- Soft seal of a small relief valve on an acetylene regulator.
- Held in a plunger with a round pocket, 10.5 mm across and 1.5 mm deep.
- Closes on a flat brass lip, 8 mm inside and 8.8 mm outside, concentric with the pocket. The plunger's metal rim must not touch the lip.
- A spring presses it on with 11.7 N; it lifts at 2.1 bar, by up to 1.5 mm, and must seal again afterward.
- It may sit closed for years. The gas carries some acetone vapour.
- It must not drop out when the valve is open.
- 10,000 a year.

The lip is narrow: 10.6 mm² under 11.7 N makes 1.1 MPa, enough to bed a soft rubber. I choose EPDM of 50 Shore A, which stands acetone well, and die cut the pad from 2 mm sheet. A flat disc needs no mould, and both faces can seal.

It is 10.9 mm across for a 10.5 mm pocket, so it is squeezed in and holds without glue. In the 1.5 mm pocket it stands 0.5 mm proud. I allow for the lip sinking 0.2 mm into it, which keeps the plunger's rim 0.3 mm clear of the brass. The real set after a long time closed should be tested.

CAD program (OpenSCAD, mm):

```openscad
// Relief pad.

$fn = 96;

PAD_D = 10.5;
PAD_T = 2;

cylinder(d = PAD_D + 0.4, h = PAD_T);
```
